A suction gripper hangs from its robot by this arm, which lies on the gripper's body and also holds the exhaust tube. Take the bore axis and the body's top face as datum, X toward the robot: the body, 34 x 25 mm, has a 19.96 mm collar 2.5 mm high, a 2.5 mm dowel standing 3 mm up at X 9, Y 10, and M3 threads at X ±12.3, Y ±7.1; the tube has an M18 x 1 shank that reaches 6.2 mm below its seat, is tightened to 8 N m and must stay 0.3 mm clear of the collar; the robot's vertical G1/4 stem is at X 42. Knocks of 300 N act upward within 10 mm of the bore axis or sideways on the tube, 34 mm above its seat, the next gripper limits the width to 28 mm, and 1,500 arms are needed a year.

The thickness follows from the bore: 2.5 mm of collar, 0.3 mm of gap and 6.2 mm of shank make 9 mm. The collar's seat is therefore 2.8 mm deep, and the arm bears on the body's face, never on the collar.

At the stem an upward knock bends the arm with up to 300 x 52 = 15.6 N m. At 25 mm width, 11.8 mm remain beside the G1/4 thread, which gives about 98 MPa. 6061-T6 yields at some 240 MPa, so plain flat bar will do, without ribs.

It is milled, with the outline, the collar seat and the holes from one set-up, so that bore and stem thread keep their 42 mm. The four screw holes are countersunk, which keeps the heads below the top face, out of the tube's way. A 2.6 mm hole takes the dowel with 0.1 mm of play, since the collar does the centring. The tip's corners are cut by 5 mm.

The part in CadQuery (millimetres):

```python
"""Arm. Covers the body, carries the nozzle, and reaches sideways to the mounting thread."""

from math import cos, radians, sin
import cadquery as cq

STACK_D = 36
WIDTH = 25
EDGE = 0.3  # edge break and lead-in
MOUNT_D = 13.157
NOZZLE_THREAD_D = 18
SCREW_CIRCLE_D, SCREW_ANGLE = 28.5, 30
SCREW_CLEAR_D, SCREW_SINK_D = 3.4, 7.2
SCREW_X = SCREW_CIRCLE_D / 2 * cos(radians(SCREW_ANGLE))
SCREW_Y = SCREW_CIRCLE_D / 2 * sin(radians(SCREW_ANGLE))
SCREWS = [(SCREW_X, SCREW_Y), (-SCREW_X, SCREW_Y), (-SCREW_X, -SCREW_Y), (SCREW_X, -SCREW_Y)]
DOWEL_X, DOWEL_Y = 9, 10  # off both centre lines, so that the arm fits one way only
DOWEL_CLEAR_D = 2.6
DOWEL_HOLE_L, DOWEL_MOUTH_D = 3.6, 3.2
BODY_L = 34
COLLAR_D, COLLAR_H = 20, 2.5  # centres the arm
ARM_T = 9
MOUNT_X = 42
ARM_TIP_X, ARM_CORNER = MOUNT_X + WIDTH / 2, 5
MOUNT_MOUTH_D = 13.8
COLLAR_SEAT_L = COLLAR_H + 0.3  # the arm bears on the body's top face, never on the collar
NOZZLE_MOUTH_D = NOZZLE_THREAD_D + 2 * EDGE  # chamfer of the nozzle's thread

arm = (
    cq.Workplane("XY")
    .circle(STACK_D / 2)
    .extrude(ARM_T)
    .intersect(cq.Workplane("XY").rect(BODY_L, WIDTH).extrude(ARM_T))
    .union(cq.Workplane("XY").rect(ARM_TIP_X, WIDTH, centered=(False, True)).extrude(ARM_T))
    .edges("|Z and >X")
    .chamfer(ARM_CORNER)
    .faces("|Z")
    .edges()
    .chamfer(EDGE)
)

# Thread for the nozzle, and the seat for the body's collar, with their lead-ins
arm = arm.faces(">Z").workplane(origin=(0, 0, ARM_T)).cskHole(NOZZLE_THREAD_D, NOZZLE_MOUTH_D, 90)
arm = arm.faces("<Z").workplane(origin=(0, 0, 0)).cskHole(COLLAR_D, COLLAR_D + 2 * EDGE, 90, COLLAR_SEAT_L)

# Hole for the dowel
arm = (
    arm.faces("<Z")
    .workplane(origin=(DOWEL_X, DOWEL_Y, 0))
    .cskHole(DOWEL_CLEAR_D, DOWEL_MOUTH_D, 90, DOWEL_HOLE_L)
)

# Mounting thread, chamfered at both ends
for end in (">Z", "<Z"):
    arm = arm.faces(end).workplane(origin=(MOUNT_X, 0, 0)).cskHole(MOUNT_D, MOUNT_MOUTH_D, 90)

# Countersunk screw holes
arm = (
    arm.faces(">Z")
    .workplane(origin=(0, 0, ARM_T))
    .pushPoints(SCREWS)
    .cskHole(SCREW_CLEAR_D, SCREW_SINK_D, 90)
)

result = arm
```
